Four of these cross the robot's upper frame, two at each of two levels, and tie its posts together. We make 160 a year and want one part for all four places.

Take x from the robot's middle, positive to the left. The posts are 25 mm square mild steel tube with a 1.5 mm wall, at x ±210.5, and meet the part from below, and at the lower level from above too. A closing plate lies against its right end at x -288, and an upright plate against its left end at x 238. All joints are welded. The upright plate carries the extinguisher and its pod, about 10 kg at x 325. On top of the upper level, a carrier of 4 mm sheet is welded across both parts at x 216, and another at x -216; the whole robot, 110 kg, is hoisted by four holes in these.

At the lower level, small tapped plates on top carry an electronics shelf: 5 kg on two parts, at 3 g. The tips of its M5 screws come down into the part at x -178, 52 and 178. No closed air may remain inside during welding.

The loads are small. Half of 5 kg at 3 g is 74 N; at mid-span over 421 mm it bends the part with 7.7 N m. The posts' own 25 × 1.5 mm tube has, with its rounded corners, a section modulus of 973 mm³, so the stress stays under 10 MPa, even at a hole. The extinguisher and its pod, at the same 3 g, weigh 294 N, 115 mm outside the left posts: 34 N m. Even if the two rear parts take it all, that is 17 N m each, and 17 MPa. In a straight hoist, two of the four holes may bear the whole robot, 540 N each, but the carriers stand over the posts, 5.5 mm from their middle: 3 N m, and 3 MPa. Mild steel yields at 235 MPa. Using that tube keeps one stock size, and the walls of posts and beams line up at the welds.

The part is sawn square to 526 mm, the distance between the two end plates. Three 5.5 mm holes, 110, 340 and 466 mm from the right end, go through top and bottom walls. They clear the tips of the shelf's M5 screws. The tapped plates cover most of the upper holes, but the lower ones stay open and vent the tube while its ends are welded shut. The upper beams need only the vents, yet get the same holes, so that any beam fits any place.

CAD program (build123d, mm):

```python
"""Beam. All four beams are drilled alike: the holes clear the tips of the shelf's screws, and vent the tube.
Drawn along z from its right end, which lies at x -288 in the robot; y is up."""

from build123d import *

SKIN = 2  # the robot's aluminium panels, which lie outside the plates at both ends
CLEAR = {3: 3.4, 4: 4.5, 5: 5.5, 6: 6.6, 8: 9}
LEFT_X = 245
RIGHT_X = -295
TUBE = 25
TUBE_WALL = 1.5
POST_Y = 108
BEAM_Z = (755, 935)
POD_PLATE_T = 5
BEAM_FROM, BEAM_TO = RIGHT_X + SKIN + POD_PLATE_T, LEFT_X - SKIN - POD_PLATE_T
SHELF_SCREWS = ((-178, -1), (178, -1), (52, 1), (178, 1))
CENTRED_DOWN = (Align.CENTER, Align.CENTER, Align.MAX)


def frame(at, x_dir, z_dir):
    return Location(Plane(at, x_dir=x_dir, z_dir=z_dir))


def within(place, seats):
    """Seats in the coordinates of the piece that stands at place."""
    return [place.inverse() * s for s in seats]


def drill(seats, d, depth, start=0):
    with Locations(*[s * Pos(0, 0, -start) for s in seats]):
        Cylinder(d / 2, depth, align=CENTRED_DOWN, mode=Mode.SUBTRACT)


ACROSS = frame((0, 0, 0), (0, 1, 0), (1, 0, 0))  # sketches in (y, z), extruded to the left


def square_tube(length):
    with BuildPart() as tube:
        with BuildSketch():
            RectangleRounded(TUBE, TUBE, 3)
            RectangleRounded(TUBE - 2 * TUBE_WALL, TUBE - 2 * TUBE_WALL, 3 - TUBE_WALL, mode=Mode.SUBTRACT)
        extrude(amount=length)
    return tube.part


BEAM = BEAM_TO - BEAM_FROM
BEAMS = {z: [ACROSS * Pos(s * POST_Y, z, BEAM_FROM) for s in (-1, 1)] for z in BEAM_Z}
BEAM_HOLES = within(BEAMS[BEAM_Z[0]][0], [Pos(x, -POST_Y, BEAM_Z[0] + TUBE / 2) for x in sorted({x for x, _ in SHELF_SCREWS})])

with BuildPart() as beam:
    add(square_tube(BEAM))
    drill(BEAM_HOLES, CLEAR[5], TUBE)

result = beam.part
```
